An operator watches a vibrating feeder bowl through the hood's lid, and lifts its front leaf by hand to clear jams. Design that leaf. Coordinates in mm from the bowl's axis: x right, y rear.

- A stainless piano hinge, 460 long, joins it to the fixed rear leaf. The pin's line passes through (0,-88) and is turned 4° anticlockwise from x.
- The hinge's front half lies on top of the leaf. It has five 3.1 holes, 105 apart and centred on x = 0 along the hinge, 9.5 in front of the pin.
- Shut, the leaf rests on the rubber edge of a panel of 265 outside radius. At the left front, the hood is drawn out to a corner at (-271,-284).
- It opens 119° and then leans against a fixed collar.
- It must survive a knock from a dropped tool.
- 10 to 40 °C, fitted at about 20 °C.
- Make 100 a year.

The leaf must be clear and mustn't shatter, so it is polycarbonate. At 4 mm thick it weighs 0.082 m² × 0.004 m × 1,200 kg/m³ = 0.4 kg, which one hand lifts easily.

Its outline follows the panel at 265 mm radius and runs along two tangents to the corner, which is rounded to 4 mm because hands pass it. The rear edge is straight and lies 0.5 mm in front of the pin's line. The sheet is flat, so routing gives the whole form without a tool of its own.

Warmth decides the hinge holes. Polycarbonate grows about 50 millionths per kelvin more than the stainless hinge. From the middle to the last hole is 210 mm, so going from 20 to 40 °C shifts that hole by 0.21 mm. Holes of 3.6 mm round 3 mm rivets leave 0.3 mm each way. Tight holes would put that strain into the sheet beside the rivets, where cracks start.

The part in build123d (millimetres):

```python
"""Front lid."""

from math import acos, atan2, cos, degrees, hypot, radians, sin
from build123d import *

UP = (Align.CENTER, Align.CENTER, Align.MIN)
DOWN = (Align.CENTER, Align.CENTER, Align.MAX)
POST = 40
CORNER_X, CORNER_Y = -279, -290
CORNER_POST, LEFT_POST, RIGHT_POST = (CORNER_X + POST / 2, CORNER_Y + POST / 2), (-253, -95), (249, 0)
REAR_POST_R, REAR_POST_TURN = 253.5, 70
POST_CORES = [(POST / 4, POST / 4), (-POST / 4, -POST / 4)]
WALL_R = 265
LID_T = 4
LID_CORNER = (CORNER_X + 8, CORNER_Y + 6)
LID_HOLE = 6
HINGE_HOLE = 3.6
HINGE_Y = -88
HINGE_TURN = 4
HINGE_RIVETS, HINGE_RIVET_PITCH, HINGE_RIVET_OFF = 5, 105, 9.5
INLET_X, INLET_L, INLET_W, INLET_R = 22, 72, 116, 5
HOPPER_TURN = 54


def polar(radius, angle):
    return Vector(radius * cos(radians(angle)), radius * sin(radians(angle)))


def tangent(point, radius, side):
    """The angle at which a line from point touches the circle, anticlockwise (1) or clockwise (-1) from it."""
    return degrees(atan2(point[1], point[0]) + side * acos(radius / hypot(*point))) % 360


POSTS = [Pos(*CORNER_POST), Pos(*LEFT_POST), Pos(*RIGHT_POST) * Rot(0, 0, 90), Pos(polar(REAR_POST_R, REAR_POST_TURN)) * Rot(0, 0, REAR_POST_TURN + 180)]
LID_SCREWS = [post * Pos(*POST_CORES[0]) for post in POSTS[1:]]
HINGE = Pos(0, HINGE_Y) * Rot(0, 0, HINGE_TURN)
HINGE_HOLES = {s: [Pos((k - HINGE_RIVETS // 2) * HINGE_RIVET_PITCH, s * HINGE_RIVET_OFF) for k in range(HINGE_RIVETS)] for s in (1, -1)}
HOPPER = Rot(0, 0, HOPPER_TURN)


def holes(places, diameter, depth):
    """Holes that run against the z of each place."""
    with Locations(*places):
        Cylinder(diameter / 2, depth, align=DOWN, mode=Mode.SUBTRACT)


def raised(places, z):
    return [Pos(0, 0, z) * place for place in places]


def prism(plane, points, amount, both=False, mode=Mode.ADD, rounds=()):
    """A polygon extruded along the plane's normal; rounds lists (corner, radius)."""
    with BuildSketch(plane, mode=Mode.PRIVATE) as outline:
        Polygon(*[tuple(point)[:2] for point in points], align=None)
        for corner, radius in rounds:
            fillet(outline.vertices().sort_by_distance((*tuple(points[corner])[:2], 0))[0], radius)
    extrude(outline.sketch, amount, dir=plane.z_dir, both=both, mode=mode)


def teardrop(radius, corner, thickness):
    """A disc, drawn out along two tangents to the points of its corner."""
    Cylinder(radius, thickness, align=UP)
    prism(Plane.XY, [(0, 0), polar(radius, tangent(corner[0], radius, -1)), *corner, polar(radius, tangent(corner[-1], radius, 1))], thickness)


side = -1

with BuildPart() as lid:
    teardrop(WALL_R, [LID_CORNER], LID_T)
    with Locations(HINGE * Pos(0, side * (0.5 - 2 * WALL_R))):
        Box(4 * WALL_R, 4 * WALL_R, LID_T, align=UP, mode=Mode.SUBTRACT)
    holes(raised([HINGE * hole for hole in HINGE_HOLES[side]], LID_T), HINGE_HOLE, LID_T)
    if side > 0:
        holes(raised(LID_SCREWS, LID_T), LID_HOLE, LID_T)
        with BuildSketch(Plane(HOPPER * Pos(INLET_X, 0))):
            RectangleRounded(INLET_L, INLET_W, INLET_R)
        extrude(amount=LID_T, mode=Mode.SUBTRACT)
    else:
        fillet(lid.edges().filter_by(Axis.Z).sort_by_distance((*LID_CORNER, 0))[0], 4)

result = lid.part
```
